- Keeps a ball screw's bearing down in an aluminium plate, in a robot's lift; 200 a year.
- The bearing is 32 mm outside and flush with the plate. Its outer ring starts at 18.5 mm diameter; the inner ring turns.
- A gear hub, 18 mm in diameter, turns on the same axis. The gear's underside is 4 mm above the plate and covers everything out to 38 mm radius.
- Pushed upward by the bearing's outer ring with 1.6 kN in work. The drive is rated at 3.5 kN and could reach 7.5 kN in a jam.
- The plate has room for threads up to 8 mm deep, outside the bearing seat.

Only 4 mm is free under the gear, so the ring must be thin and its screws flush. I choose 3.04 mm mild steel, which leaves just under 1 mm to the turning gear.

The 26 mm hole overlaps the bearing's outer ring by 3 mm all round and stays 4 mm clear of the hub. Six countersunk M3 screws on a 41 mm circle sit close outside the seat, which keeps the lever short: about 6 mm from the ring's contact to the screws. At 1.6 kN each screw's share is 270 N, but the ring levers on its rim, 4.5 mm outside the screws, so each takes up to 267 x 10.5 / 4.5 = 620 N. The steel between the countersinks bends with about 70 MPa. At the rated 3.5 kN it is about 155 MPa, and up to 1.4 kN a screw, which an M3 bears.

A jam at 7.5 kN would bend it, so the drive's upward force must be limited to its rating. There is no height for a thicker ring. It is laser-cut, 50 mm outside, then countersunk and zinc plated.

The model, in CadQuery:

```python
"""Retainer."""

import cadquery as cq

CLEAR = {1.6: 1.8, 2: 2.4, 2.5: 2.9, 3: 3.4, 4: 4.5, 5: 5.5, 6: 6.6, 8: 9}
SUNK_HEAD = 2.24  # ISO 10642: head over thread diameter

RETAINER_D, RETAINER_T = 50, 3.04

retainer = (
    cq.Workplane("XY")
    .circle(RETAINER_D / 2)
    .circle(26 / 2)
    .extrude(RETAINER_T)
    .faces(">Z")
    .workplane(origin=(0, 0, RETAINER_T))
    .polarArray(41 / 2, 90, 360, 6)
    .cskHole(CLEAR[3], SUNK_HEAD * 3, 90)
)

result = retainer
```
